- Screens the input of a capacitance converter, and the two leads that reach it, on a circuit board.
- Datum: middle of the board's lower edge, on its front face; x across, z up, depth measured forward.
- The board is 18.4 wide and 1 thick. Two earthed holes of 1.2 lie at x = ±7.85, z = 6.
- Two live pins, 0.6 across, come in from below at x = 0 and 6.4, up to z = 2.3. Their front sides are 5.8 from the board.
- Soft leads loop beside them up to z = 5.7.
- A screw head starts at z = 13.
- It goes on last, from the front, over finished solder joints.
- Dry indoor air, no load. 10,000 a year.

This is a folded box with one side left open, because the pins come in from below. A progressive die cuts and bends it from 0.3 mm DC01 sheet, tinned so that the legs take solder.

It measures 16 × 12 mm and stands 7 mm off the board. That leaves 0.9 mm between roof and pins, 1 mm between the outer pin and the side wall, and 1 mm below the screw head.

Three walls reach the board. They stop short of each other at the two corners, so each bends freely and no corner has to be drawn. The inner bend radius equals the sheet thickness.

Two legs, 1 mm wide, fit the 1.2 mm holes. At 1.8 mm long they pass through the board and stand 0.8 mm proud behind it; solder is fed from the front. They locate the can and earth it.

CAD program (CadQuery, mm):

```python
"""Shield can. Its roof lies on z = 0, and three walls rise to the board; two legs go through it."""

import cadquery as cq

SHIELD_W, SHIELD_L, SHIELD_H, SHIELD_T, SHIELD_R, LEG_W, LEG_L = 16, 12, 7, 0.3, 0.3, 1, 1.8
UP = (True, True, False)


def folded(width, length, bends):
    """A solid block from y = 0 and z = 0 upwards, rounded to the outer radius along its bends; it is hollowed below."""
    outer = (
        cq.Workplane("XY")
        .box(width, length, SHIELD_H, centered=(True, False, False))
        .edges(bends)
        .fillet(SHIELD_R + SHIELD_T)
    )
    return outer


relief, mid = 2 * (SHIELD_R + SHIELD_T), SHIELD_T / 2
x, roof = SHIELD_W / 2 - mid, SHIELD_L - relief

# roof with the two side walls
sides = folded(SHIELD_W, roof, "|Y and <Z").cut(
    cq.Workplane("XY", origin=(0, 0, SHIELD_T))
    .box(SHIELD_W - 2 * SHIELD_T, roof, SHIELD_H, centered=(True, False, False))
    .edges("|Y and <Z")
    .fillet(SHIELD_R)
)

# end wall, with its strip of the roof
end = (
    folded(SHIELD_W - 2 * relief, relief, "|X and >Y and <Z")
    .cut(
        cq.Workplane("XY", origin=(0, 0, SHIELD_T))
        .box(SHIELD_W - 2 * relief, relief - SHIELD_T, SHIELD_H, centered=(True, False, False))
        .edges("|X and >Y and <Z")
        .fillet(SHIELD_R)
    )
    .translate((0, roof, 0))
)

legs = (
    cq.Workplane("XY", origin=(0, SHIELD_L / 2, SHIELD_H))
    .pushPoints([(-x, 0), (x, 0)])
    .box(SHIELD_T, LEG_W, LEG_L, centered=UP)
)

result = sides.union(end).union(legs)
```
